A servo turns a robot's wrist through this pinion. Measure z along the servo shaft, from the underside of the servo's lugs.

The mating gear has 20 teeth, module 1.25, 25° pressure angle, profile shift -0.1, thinned by 0.2 mm. Its axis is 19.375 mm away and its teeth run from z 20.7 to 34.4. A 26 mm flange sits on top of them. Keep 1 mm clear of the gear along z, so that its thrust never reaches the servo. The ratio is 20:11.

The shaft carries a four-armed horn from z 16 to 18.5: arms 18 mm across and 5.5 wide, hub 9 mm. An M3 thread goes 7 mm down the shaft from z 16. A fixed 10 mm bore from z 35.8 to 40.4 can steady the far end. Around the horn there is room for 23 mm diameter.

Torque is 0.33 N m rated and 0.98 N m at stall. Grease is allowed. Twenty a year.

Stall sets the teeth: 0.98 N m / 6.875 mm = 142 N. With the 1 mm clearances the shared face is 12.7 mm. A shift of +0.1 leaves roots about 2.15 mm thick, so the whole load across one tip gives 6 × 142 × 2.8 / (12.7 × 2.15²) = 41 MPa. PA12 bears about 48 MPa. The margin is small, so the roots also get 0.475 mm fillets.

A 21 mm hub takes the horn's four arms in a fitted recess, so the torque doesn't rest on the screw. The hub is wider than the teeth and stands right against them, which leaves a gear cutter no run-out. Nylon powder printing makes the piece in one, without tooling.

A 9.6 mm stub runs in the fixed bore with 0.2 mm of play all round. The servo's shaft bears the tooth load until it has given that much; from there the stub steadies it. One M3 × 10 screw goes down a 6.2 mm counterbore to a 2.5 mm web over the horn, and enters the shaft by 5 mm.

The part in CadQuery (millimetres):

```python
"""Wrist pinion. Its hub takes the arms of the servo's horn, and one screw holds both to the shaft.
The part's z starts under the servo's lugs. The negative heights below count from the wrist's bolt, 65 mm above that."""

from math import acos, cos, hypot, pi, radians, sin, tan
import cadquery as cq

CLEAR = 3.4
HEAD_ROOM = 6.2
FORK_FOOT = -20.6
MODULE = 1.25
PINION_TEETH = 11
PRESSURE_ANGLE = 25
PINION_SHIFT = 0.1
PINION_BACKLASH = 0.1
ROOT_FILLET = 0.38 * MODULE
GEAR_FOOT = -44.3
THRUST_PLAY = 0.4
WASHER_THICK = 1
PINION_CLEAR = 1  # round its hub, under the gear's teeth and under its flange; four prints of 0.25 each add up there
THRUST_THICK = 1
COLLAR_TOP = FORK_FOOT - WASHER_THICK
COLLAR_PLATE = 7.6
GEAR_TOP = COLLAR_TOP - COLLAR_PLATE - THRUST_PLAY
PINION_HUB, PINION_WEB, STUB, STUB_TOP = 21, 2.5, 9.6, -25.4  # the stub runs in the fixed bore
WRIST_SERVO_Z = -65
SPLINE_TOP = 16
HORN_HUB = 9
HORN_THICK = 2.5
CROSS_SPAN, CROSS_ARM = 18, 5.5  # the roll servo's four-armed horn, with its arms cut short


def gear(height, module, teeth, backlash, pressure_angle, shift, root_fillet):
    """Involute teeth, each thinned by the backlash; the first is centred on +x."""
    pitch = module * teeth / 2
    base, root, tip = pitch * cos(radians(pressure_angle)), pitch + (shift - 1.25) * module, pitch + (shift + 1) * module
    thick = module * (pi / 2 + 2 * shift * tan(radians(pressure_angle))) - backlash
    involute = lambda r: tan(acos(base / r)) - acos(base / r)
    half = lambda r: thick / (2 * pitch) + involute(pitch) - involute(r)
    spot = lambda r, angle: (r * cos(angle), r * sin(angle))
    foot = half(base) * base / root  # the flanks run parallel below the base circle
    radii = [base + (tip - base) * k / 4 for k in range(5)]

    outline = cq.Workplane("XY").moveTo(*spot(root, -foot))
    for k in range(teeth):
        mid = 2 * pi * k / teeth
        rise = [spot(r, mid - half(r)) for r in radii]
        fall = [spot(r, mid + half(r)) for r in reversed(radii)]
        if k:
            outline = outline.lineTo(*spot(root, mid - foot))
        outline = (
            outline.lineTo(*rise[0])
            .spline(rise[1:], includeCurrent=True)
            .lineTo(*fall[0])
            .spline(fall[1:], includeCurrent=True)
            .lineTo(*spot(root, mid + foot))
        )
    return (
        outline.close()
        .extrude(height)
        .edges("|Z")
        .filter(lambda e: hypot(e.Center().x, e.Center().y) < (root + base) / 2)
        .fillet(root_fillet)
    )


def cross_arms(play=0):
    span, arm = CROSS_SPAN + 2 * play, CROSS_ARM + 2 * play
    plane = cq.Workplane("XY", origin=(0, 0, SPLINE_TOP))
    return (
        plane.circle(HORN_HUB / 2 + play).extrude(HORN_THICK)
        .union(plane.rect(span, arm).extrude(HORN_THICK))
        .union(plane.rect(arm, span).extrude(HORN_THICK))
    )


PINION_SEAT = SPLINE_TOP + HORN_THICK + PINION_WEB

foot, teeth_top, top = (z - WRIST_SERVO_Z for z in (GEAR_FOOT - PINION_CLEAR, GEAR_TOP - THRUST_THICK - PINION_CLEAR, STUB_TOP))

teeth = gear(
    teeth_top - foot, MODULE, PINION_TEETH, PINION_BACKLASH, PRESSURE_ANGLE, PINION_SHIFT, ROOT_FILLET
).translate((0, 0, foot))
hub = cq.Workplane("XY", origin=(0, 0, SPLINE_TOP)).circle(PINION_HUB / 2).extrude(foot - SPLINE_TOP)
stub = (
    cq.Workplane("XY", origin=(0, 0, teeth_top))
    .circle(STUB / 2)
    .extrude(top - teeth_top)
    .faces(">Z")
    .chamfer(0.6)
)

result = (
    hub.union(teeth)
    .union(stub)
    .cut(cross_arms(0.1))
    .faces(">Z")
    .workplane(origin=(0, 0, top))
    .cboreHole(CLEAR, HEAD_ROOM, top - PINION_SEAT)
)
```
